A robot's two eyes sit on stalks that a tiny servo rolls together, and this part joins the stalks to the servo's horn. Use the centre of the horn's face as datum. The horn is a level double arm, 17 mm long, with screw holes 6.5 mm to each side and a centre screw with a 3.2 mm head that must stay reachable from the front. The stalks share an axis 9 mm below and 4 mm ahead of the datum, and their shoulders stop 13 mm to each side. Each ends in a spigot 6 mm in diameter and 5 mm long, glued in, with a flat facing forward 2.2 mm from its axis to aim the eye.

Lamp wires come through the 3 mm bores of both stalks and must leave toward the back. An eye, 43 mm out, may be knocked backward with 10 N. Indoor use; 50 a year.

Sockets with flats, a cross bore and a wire exit in one small part would take several machining set-ups. Printing them in PA12 costs nothing extra. It is built with the tube upright, which keeps the bore round.

A plate 4 mm thick lies on the horn, with two 1 mm pilots and a 3.8 mm hole for the centre screw. A web 14 mm wide drops from it to a tube 26 mm long and 8.5 mm in diameter. The knock bends each socket's mouth by 10 × (43 − 13) = 300 N·mm, so the sockets take the spigots' full length and keep a 1.15 mm wall round them. They are 0.2 mm larger than the spigots, for glue, and their flats set the eyes' aim without a jig.

The wires meet in the 3 mm bore and leave through a slot, 11 × 3.6 mm, at the back. A shallow flat is cut across the front between the stalks.

The model, in build123d:

```python
"""Eye hub. On the roll horn's face at y = 0; the stalks are glued into its tube."""

from build123d import *

SMALL_PILOT = 1
ARM_HOLES = 6.5
MICRO_ACCESS_D = 3.8
EYE_DROP, STALK_Y = 9, -4  # from the roll axis, and from the roll horn's face
HUB_HALF, HUB_D, HUB_T, HUB_ARM, HUB_WEB, HUB_SLOT = 13, 8.5, 4, (18, 6.5), 14, (11, 3.6)
HUB_NOTCH = (11, 1.8)  # width and depth of the flat between the two tubes
STALK_D, STALK_BORE, SPIGOT_D, SPIGOT_L = 8, 3, 6, 5  # bore and spigots
SPIGOT_FLAT, SPIGOT_PLAY = 2.2, 0.2  # a flat on the front of both spigots aims the eye


def spigot_socket(turn):
    """The section of the socket for a stalk's spigot, with its flat toward turn."""
    with BuildSketch(mode=Mode.PRIVATE) as face:
        Circle((SPIGOT_D + SPIGOT_PLAY) / 2)
        with PolarLocations(SPIGOT_FLAT + SPIGOT_PLAY / 2 + SPIGOT_D / 2, 1, turn):
            Rectangle(SPIGOT_D, SPIGOT_D, mode=Mode.SUBTRACT)
    return face.sketch


tube = Plane.YZ * Pos(STALK_Y, -EYE_DROP)
with BuildPart() as hub:
    with BuildSketch(Plane.XZ):
        SlotOverall(*HUB_ARM)
        Rectangle(HUB_WEB, EYE_DROP, align=(Align.CENTER, Align.MAX))
        Circle(MICRO_ACCESS_D / 2, mode=Mode.SUBTRACT)
        with Locations((-ARM_HOLES, 0), (ARM_HOLES, 0)):
            Circle(SMALL_PILOT / 2, mode=Mode.SUBTRACT)
    extrude(amount=HUB_T)
    with Locations(tube):
        Cylinder(HUB_D / 2, 2 * HUB_HALF)
        Cylinder(STALK_BORE / 2, 2 * HUB_HALF, mode=Mode.SUBTRACT)
    for side in (-1, 1):
        extrude(tube * Pos(0, 0, side * HUB_HALF) * spigot_socket(180), SPIGOT_L + SPIGOT_PLAY, both=True, mode=Mode.SUBTRACT)
    with Locations((0, STALK_Y - HUB_D / 2, -EYE_DROP)):
        Box(HUB_NOTCH[0], 2 * HUB_NOTCH[1], HUB_D, mode=Mode.SUBTRACT)
    with BuildSketch(Plane.XZ.offset(-STALK_Y)):  # way out for the lamps' wires
        with Locations((0, -EYE_DROP)):
            SlotOverall(*HUB_SLOT)
    extrude(amount=-STALK_D, mode=Mode.SUBTRACT)

result = hub.part
```
